- Closes the opening in a cleaning robot's white hood, and holds two cameras and the water inlet. Visible, painted, 300 a year.
- Datum: z from the floor, y from the middle, x from the rear axle.
- The opening, seen from ahead: an arc of radius 102.75 mm about z 787, and two of 26.75 mm about z 903, y ±30, joined by tangents.
- The hood is 4 mm thick. At y 0 its outer face runs through x −872, z 685; −859, 748; −830, 830; −788, 900; −765, 929.
- Cameras, 62 wide by 22 high, are bonded from behind and see through 58 × 18 mm. The upper one, at z 900, looks square out of the skin; the lower one, at z 830, looks 14° down.
- Inlet: an obround 116 × 58 mm at z 748, with a funnel bonded behind it.
- Splashes; light knocks.

Windows, a tilted camera seat and a clean edge in one visible piece call for injection moulding. The part is small enough for a modest tool. ABS takes paint and bonds well to the hood.

The face lies flush with the hood. Behind it a flange reaches up to 12 mm past the outline and sits 4.2 mm below the skin: 4 mm for the hood and 0.2 mm for glue. No screws show.

The skin leans back by about 25° at the lower camera, which has to look 14° down. So a brow stands out there with its own flat seat. Its sides flare by 22°, which still leaves 22 − 14 = 8° of draft on the worst side when the mould pulls straight ahead. The window openings run along that pull too, so the tool needs no slides.

Walls are 3 mm throughout, and a raised pad gives the upper camera a flat seat.

CAD program (build123d, mm):

```python
"""Nose panel."""

import functools
import math
from build123d import *

UP = (0, 0, 1)
AHEAD = (-1, 0, 0)
BACK = (1, 0, 0)
NOSE_X, TAIL_X, HALF_W = -880, 384, 415
END_R, NOSE_CORNER_R, TAIL_CORNER_R = 1500, 130, 158
BELT_Z, CROWN_Z = 620, 1076  # colour joint, top of the dome
CROWN_FRONT_X, CROWN_REAR_X = -350, -50
DOME_FRONT, DOME_REAR, DOME_SIDE = (2.5, 0.08), (2.9, 0.09), (3.9, 0.05)  # fullness and lean of each slope
DOME_ROUNDING = 0.4  # how far the plan has become an ellipse at the crown
DOME_RINGS, RING_POINTS = (-9, -2, 4, 11, 18, 25, 32, 39, 46, 53, 60, 66, 72, 78, 83), 80
UNDERLAP = 4.2
WALL, DRAFT = 3, 1  # of the injection mouldings
NOSE_PANEL, NOSE_PANEL_TOP = ((787, 102), (903, 26)), 30  # height and radius of the teardrop's foot and shoulders; half its flat top
NOSE_CAMERA_Z = (900, 830)
FILL_PORT_Z = 748
FILL_PORT = (116, 58)
BROW, BROW_TILT, BROW_FLARE = 11, 14, 22  # the lower camera's brow stands out and looks down
CAMERA = (22, 62, 16)


def seat(at, way=UP, across=None):
    """A place on a face: z points out of the work, so a screw put here has its shank in it."""
    return Location(Plane(origin=at, x_dir=across, z_dir=way))


def outline(corners, r=0):
    """A polygon; a corner may carry its own radius as a third number."""
    face = Face(Wire.make_polygon([c[:2] for c in corners]))
    face = face if face.normal_at().Z > 0 else Face(Wire.make_polygon([c[:2] for c in corners[::-1]]))
    for x, y, *own in corners:
        if radius := (own[0] if own else r):
            face = face.fillet_2d(radius, [face.vertices().sort_by_distance((x, y, 0))[0]])
    return face


def along(face, x0, x1, mode=Mode.ADD):
    """Extrudes a face drawn in y and z from x0 to x1."""
    extrude(Plane.YZ.offset(x0) * face, amount=x1 - x0, dir=BACK, mode=mode)


def slot(length, width, at=(0, 0), turn=0):
    with BuildSketch() as shape:
        with Locations(at):
            SlotOverall(length, width, rotation=turn)
    return shape.sketch


@functools.cache
def plan(inset=0):
    """The body seen from above: two long arcs, two flanks and four round corners."""
    with BuildSketch() as shape:
        Rectangle(2 * END_R, 2 * (HALF_W - inset))
        for centre in (NOSE_X + END_R, TAIL_X - END_R):
            with Locations(Location((centre, 0), 90)):
                Circle(END_R - inset, mode=Mode.INTERSECT)
        fillet([v for v in shape.vertices() if v.X < 0 and abs(v.Y) > HALF_W - inset - 1], NOSE_CORNER_R - inset)
        fillet([v for v in shape.vertices() if v.X > 0 and abs(v.Y) > HALF_W - inset - 1], TAIL_CORNER_R - inset)
    return shape.sketch


@functools.cache
def dome_grid():
    """Rings of points with outward normals, from just under the colour joint to the crown."""
    rim, n = plan().wire(), RING_POINTS
    nose = rim.param_at_point((NOSE_X, 0, 0))
    way = 1 if (rim @ ((nose + 0.1) % 1)).Y < 0 else -1
    middle, reach = (NOSE_X + TAIL_X) / 2, (TAIL_X - NOSE_X) / 2
    unit = [((p.X - middle) / reach, p.Y / HALF_W) for p in (rim @ ((nose + way * k / n) % 1) for k in range(n))]

    def ring(angle):
        c, s = math.cos(math.radians(angle)), math.sin(math.radians(angle))
        h = s / (abs(c) ** 3 + abs(s) ** 3) ** (1 / 3)
        front, rear, side = ((1 - abs(h) ** full) ** (1 / full) * (1 - lean * h) for full, lean in (DOME_FRONT, DOME_REAR, DOME_SIDE))
        x0, x1 = CROWN_FRONT_X + (NOSE_X - CROWN_FRONT_X) * front, CROWN_REAR_X + (TAIL_X - CROWN_REAR_X) * rear
        pull = [1 + DOME_ROUNDING * h**4 * (1 / math.hypot(a, b) - 1) for a, b in unit]
        return [Vector((x0 + x1) / 2 + (x1 - x0) / 2 * a * k, HALF_W * side * b * k, BELT_Z + (CROWN_Z - BELT_Z) * h) for (a, b), k in zip(unit, pull)]

    rings = [(ring(angle), ring(angle + 0.1)) for angle in DOME_RINGS]
    return [[(p, (low[(k + 1) % n] - low[k - 1]).cross(high[k] - p).normalized()) for k, p in enumerate(low)] for low, high in rings]


@functools.cache
def dome(inset=0):
    """The white dome as one solid, or the room that lies inset inside it."""
    grid = dome_grid()
    rings = [[p - normal * inset for p, normal in ring] for ring in grid]
    for k, z in ((0, grid[0][0][0].Z - inset / 2), (-1, grid[-1][0][0].Z - inset)):
        rings[k] = [Vector(p.X, p.Y, z) for p in rings[k]]
    return Solid.make_loft([Wire([Edge.make_spline(ring, periodic=True, parameters=list(range(RING_POINTS + 1)))]) for ring in rings])


def on_dome(point, way, inset=0):
    """The seat where a line through point leaves the dome toward way."""
    p, normal = dome(inset).find_intersection_points(Axis(Vector(point) + Vector(way) * 1500, -Vector(way)))[0]
    return seat(p, normal if normal.dot(Vector(way)) > 0 else -normal)


def way_of(place):
    return Plane(place).z_dir


def teardrop(grow=0):
    (low, big), (high, small) = NOSE_PANEL
    foot, shoulder = Vector(0, low), Vector(NOSE_PANEL_TOP, high)
    lean = math.degrees(math.asin((big - small) / (shoulder - foot).length) - math.atan2(NOSE_PANEL_TOP, high - low))
    a = foot + Vector(big + grow, 0).rotate(Axis.Z, lean)
    b, m, c = (shoulder + Vector(small + grow, 0).rotate(Axis.Z, angle) for angle in (lean, 45 + lean / 2, 90))
    a2, b2, m2, c2 = (Vector(-p.X, p.Y) for p in (a, b, m, c))
    return Face(Wire([Edge.make_line(a, b), Edge.make_three_point_arc(b, m, c), Edge.make_line(c, c2), Edge.make_three_point_arc(c2, m2, b2), Edge.make_line(b2, a2),
                      Edge.make_three_point_arc(a2, (0, low - big - grow), a)]))


def nose_windows():
    """The seats behind the two windows: the upper one lies along the skin, the lower one in its brow."""
    upper, lower = (on_dome((0, 0, z), AHEAD) for z in NOSE_CAMERA_Z)
    ways = way_of(upper), Vector(AHEAD).rotate(Axis.Y, -BROW_TILT)
    return [seat(place.position + way * out, way, way.cross(Vector(0, -1, 0))) for place, way, out in zip((upper, lower), ways, (-WALL - 1, BROW - WALL))]


def camera_window(place, way):
    """An opening in the wall that a camera is bonded behind; its sides run along the mould's pull."""
    with BuildSketch(Plane(place)) as window:
        RectangleRounded(CAMERA[0] - 4, CAMERA[1] - 4, 4)
    extrude(Pos(Vector(way) * -3) * window.sketch, amount=12, dir=way, mode=Mode.SUBTRACT)


def nose_panel_body(inset=0):
    """What lies behind the nose panel's face: the teardrop with its brow, on the surface of the flange."""
    brow, flare = nose_windows()[1] * Pos(0, 0, WALL - inset), math.tan(math.radians(BROW_FLARE))
    with BuildPart() as bump:
        for depth in (0, 56):
            grow = 6 + (depth + inset) * flare - inset * math.hypot(1, flare)
            with BuildSketch(Plane(brow * Pos(0, 0, -depth))):
                RectangleRounded(CAMERA[0] + 2 * grow, CAMERA[1] + 2 * grow, grow + 4)
        loft(ruled=True)
        fillet(bump.faces().sort_by(Axis(brow.position, way_of(brow)))[-1].edges(), 8 - inset)
    with BuildPart() as body:
        add(Solid.make_loft([Plane.YZ.offset(NOSE_X + x) * teardrop(-inset - (110 - x) * math.tan(math.radians(0.7 * DRAFT))).outer_wire() for x in (-10, 140)], ruled=True))
        add(dome(inset), mode=Mode.INTERSECT)
        add(bump.part)
        add(dome(UNDERLAP + inset) & Solid.extrude(Plane.YZ.offset(NOSE_X - 20) * outline([(-160, 640), (160, 640), (160, 990), (-160, 990)]), (220, 0, 0)))
    return body.part


upper = nose_windows()[0]
with BuildPart() as panel:
    add(nose_panel_body())
    along(teardrop(12), NOSE_X - 20, -720, Mode.INTERSECT)
    add(nose_panel_body(WALL), mode=Mode.SUBTRACT)
    along(slot(*FILL_PORT, (0, FILL_PORT_Z)), NOSE_X - 20, -700, Mode.SUBTRACT)
    with BuildSketch(Plane(upper)) as pad:
        RectangleRounded(*CAMERA[:2], 4)
    extrude(pad.sketch, amount=2.5, dir=AHEAD)
    for place in nose_windows():
        camera_window(place, AHEAD)

result = panel.part
```
